Two tanks stand side by side in the nose of our mulcher, one for diesel and one for hydraulic oil. This is the lid that closes each for good.

The tank's walls measure 316 × 256 mm outside. From the middle of that rectangle, x forward: a filler neck with a 50 mm bore, 60 mm outside, stands at x 105 on the centreline. A socket for the level sensor, bore 20 and outside 32 mm, stands at x 83, 90 mm toward the machine's outer side. That is to the left on one tank and to the right on the other. A deck lies 10 mm above the walls' upper edge.

The filler cap lets pressure out at 0.2 bar. The contents slosh on 35° slopes, and a leak means a unit back from hire. Two tanks a machine, 300 lids a year.

The two tanks are mirrored, but a flat plate has no top or bottom. Turned over, the sensor's hole moves to the other side, so one blank serves both tanks and the store keeps one number.

It is laser cut from 3 mm S235, which welds tight without trouble. The plate measures 324 × 264 mm and stands 4 mm over the walls all round. That ledge takes an outside fillet weld, which is easier to make tight than a butt joint on a thin edge.

At 0.2 bar the plate, held at its edges, bears about 0.4 × 0.02 × 250² / 3² = 56 MPa. It therefore needs no ribs, and there is no room for any on top: only 7 mm remain under the deck.

The holes are 50 and 20 mm, the bores of neck and socket, which are welded on top round them.

The part in CadQuery (millimetres):

```python
"""Tank top."""

import cadquery as cq

TANK = (316, 256, 434)
TANK_T = 3
TANK_LIP = 4
NECK_X = 105
NECK_BORE = 50
TANK_SOCKET = (20, 32, 12)
SENDER_AT = (83, 90)

result = (
    cq.Workplane("XY")
    .rect(TANK[0] + 2 * TANK_LIP, TANK[1] + 2 * TANK_LIP)
    .extrude(TANK_T)
    .edges("|Z")
    .fillet(TANK_LIP)
    .cut(cq.Workplane("XY").center(NECK_X, 0).circle(NECK_BORE / 2).extrude(TANK_T))
    .cut(cq.Workplane("XY").center(*SENDER_AT).circle(TANK_SOCKET[0] / 2).extrude(TANK_T))
)
```
